This is the fixed upright of a floor-standing lifting arm, and it carries everything that slews above it. It stands on a steel base plate, our datum, between four gussets that reach 240 mm out and 375 mm up; a 15 mm flange, with four ribs under it, sits on its upper end with its top face at 1,057 mm. Eight M12 bolts enter that flange from below on a 240 mm circle, and a spanner must reach their heads. The stretched arm brings a bending moment of about 6 kN m from any side, indoors, and 60 are needed a year.

The moment can come from any direction, so a round tube is the natural section. I take 165 mm outside with a 6 mm wall in S235. Its section modulus is 115,000 mm³, so 6 kN m makes 52 MPa above the gussets.

Stiffness matters more than strength here: over its length the tube leans by about 3 mrad, and a thinner wall would lean more. A larger diameter would be stiffer but would crowd the bolts. At 165 mm there are 27 mm between the tube and the corners of the M12 heads, enough for the weld and a spanner.

The length is 1,057 - 15 = 1,042 mm. The tube is sawn square at both ends and has no holes; it is welded to plate, flange, gussets and ribs, and painted with them.

CAD program (build123d, mm):

```python
"""Pedestal tube."""

from build123d import *

FLOOR_T = 35
BASE_T = 20
BASE_TOP = FLOOR_T + BASE_T
COLUMN_D, COLUMN_WALL = 165, 6
FLANGE_T = 15
PEDESTAL_Z = 1112
PEDESTAL_L = PEDESTAL_Z - FLANGE_T - BASE_TOP
CUT = Mode.SUBTRACT
outside = COLUMN_D
inside = COLUMN_D - 2 * COLUMN_WALL
length = PEDESTAL_L

with BuildPart() as piece:
    with BuildSketch():
        Circle(outside / 2)
        Circle(inside / 2, mode=CUT)
    extrude(amount=length)

result = piece.part
```
